A load cell sits on the end of each overhead arm of a patient lift and needs a smooth cover. This piece is the cover's outer side; a band of 2 mm sheet follows its edge, butts against it and is welded on.

Datum: the hook's axis, at the height of the arm's underside. The arm is 40 mm high and ends 41 mm past the axis. On it stands a stirrup, 36 mm long, its flat side flush with the arm's. It has an M4 thread on the axis at 116 mm. Inside are the cell (51 mm wide, from 62 to 126 mm), a domed screw head 14 mm wide that tops out at 136.4 mm, and a plug that reaches 38 mm behind the axis, up to 71 mm.

No load but knocks and wiping. People walk beneath. 600 a year.

Nothing here carries load, so thin sheet does: 2 mm DC01, laser cut, flat, and powder coated once the cover is welded.

The width comes from the arm's end: 41 mm, 1 mm of play and the 2 mm band make 44 mm to each side. That also clears the plug. The top is a half circle of the same 44 mm radius, centred 95 mm up, so the band can be rolled in one sweep and no corner sticks out at the top.

The circle still clears what is inside. At the cell's upper corners the band leaves 28 mm from the axis, where the cell needs 25.5, and it clears the screw head by 0.4 mm. The lower edge is straight and level with the arm's underside, so the arm's end is hidden too. Its two corners are rounded by 2 mm, because a hand that reaches for the hook could catch on square ones. At the arm's end the band comes down to the corner too, and its square end would stand 0.8 mm out past the rounding. So the band's designer is asked for the same 2 mm radius on the outer edge of that end, ground after the band is welded on and before the cover is coated.

One 4.5 mm hole at 116 mm takes the M4 screw. The cheek lies flat on the stirrup, so one screw holds the cover firmly.

The part in build123d (millimetres):

```python
"""Cover cheek. It is drawn lying flat: y points up, z = 0 is the face on the stirrup, and the origin is 95 above the arm's underside."""

from build123d import *

BOOM_Z = 2251
FORK = 40
COVER_R = 44
COVER_TOP = 2370
COVER_T = 2
COVER_SCREW_Z = 2347
COVER_CORNER = 2  # hands reach for the hook just below
PITCH = {2.5: 0.45, 3: 0.5, 4: 0.7, 5: 0.8, 6: 1, 8: 1.25, 10: 1.5, 12: 1.75}
CORE = {4: 3.3, 5: 4.2, 6: 5, 8: 6.8, 10: 8.5, 12: 10.2}
UP = (Align.CENTER, Align.CENTER, Align.MIN)
PZ = (0, 0, 1)


def at(origin, z=PZ, x=None):
    """A place, with the way of the piece's z axis and, if it matters, of its x axis."""
    return Plane(origin, x_dir=x, z_dir=z).location


def hole(start, along, d, depth, tap=False, blind=False, **more):
    """A drilled hole; tap: d is its metric thread; blind: the core runs three pitches past the thread; more: ream, or a fine pitch."""
    return {"at": start, "along": along, "d": d, "depth": depth, "tap": tap, "blind": blind, **more}


def cut_holes(holes):
    for h in holes:
        with Locations(at(h["at"], h["along"])):
            Cylinder(h["d"] / 2, h["depth"], align=UP, mode=Mode.SUBTRACT)
            if h["blind"]:
                core, depth = CORE[h["d"]], h["depth"] + 3 * PITCH[h["d"]]
                Cylinder(core / 2, depth, align=UP, mode=Mode.SUBTRACT)
                with Locations((0, 0, depth)):
                    Cone(core / 2, 0, 0.3 * core, align=UP, mode=Mode.SUBTRACT)


COVER_Z = COVER_TOP - COVER_R  # the axis of the round top is the origin of a cover's pieces
COVER_DROP = COVER_Z - BOOM_Z + FORK / 2


def make_cover_back():
    with BuildPart() as back:
        with BuildSketch() as outline:
            Circle(COVER_R)
            Rectangle(2 * COVER_R, COVER_DROP, align=(Align.CENTER, Align.MAX))
            fillet(outline.vertices().group_by(Axis.Y)[0], COVER_CORNER)
        extrude(amount=COVER_T)
    return back.part


with BuildPart() as cheek:
    add(make_cover_back())
    cut_holes([hole((0, COVER_SCREW_Z - COVER_Z, 0), PZ, 4.5, COVER_T)])

result = cheek.part
```
